- Presses the stem packing of a steam and water valve, and passes on the force of the springs above it.
- Datum: the top of the valve's neck, on the stem axis.
- Stem: 24 mm across, turning a quarter turn.
- Packing bore in the neck: 32 mm, with a 0.5 mm chamfer at its mouth. New PTFE packing ends 2 mm below the datum and is 9 mm high.
- Disc springs above: 45 mm outside, 24.4 mm bore, resting on their inner edge with about 3.5 kN. The neck is 41 mm across, so they would land on it if they came down far enough.
- The packing creeps and wears, and the springs must be able to follow it.
- Line pressure to 69 bar, 175 °C. 5,000 a year.

This is a plain ring in compression, so it is turned from 304 stainless tube or bar.

The bore is 24.2 mm and the outside 31.8 mm. That leaves 0.1 mm a side at stem and neck: free to slide, yet tight enough to keep the PTFE from creeping out past it.

The height is what matters. At 6 mm, the ring enters the neck by 2 mm and stands 4 mm proud. The packing can therefore lose up to 4 mm, with the springs retightened as it wears, before they land on the neck and stop pressing.

The springs' 3.5 kN over the packing's 352 mm² gives 10 MPa, above the line's 6.9 MPa. The top outer edge has a 0.3 mm chamfer.

CAD program (OpenSCAD, mm):

```openscad
// Gland. z = 0 is its underside, 2 mm below the top of the neck when the packing is new; z points up.

$fn = 96;

STEM_D = 24;
PACK_D = 32;
GLAND_H = 6;
GLAND_BORE = STEM_D + 0.2;
GLAND_D = PACK_D - 0.2;
CHAMFER = 0.3;

// ring with its top outer edge chamfered
module make_ring(bore, outside, height, chamfer) {
    rotate_extrude()
        polygon([
            [bore / 2, 0],
            [outside / 2, 0],
            [outside / 2, height - chamfer],
            [outside / 2 - chamfer, height],
            [bore / 2, height]
        ]);
}

make_ring(GLAND_BORE, GLAND_D, GLAND_H, CHAMFER);
```
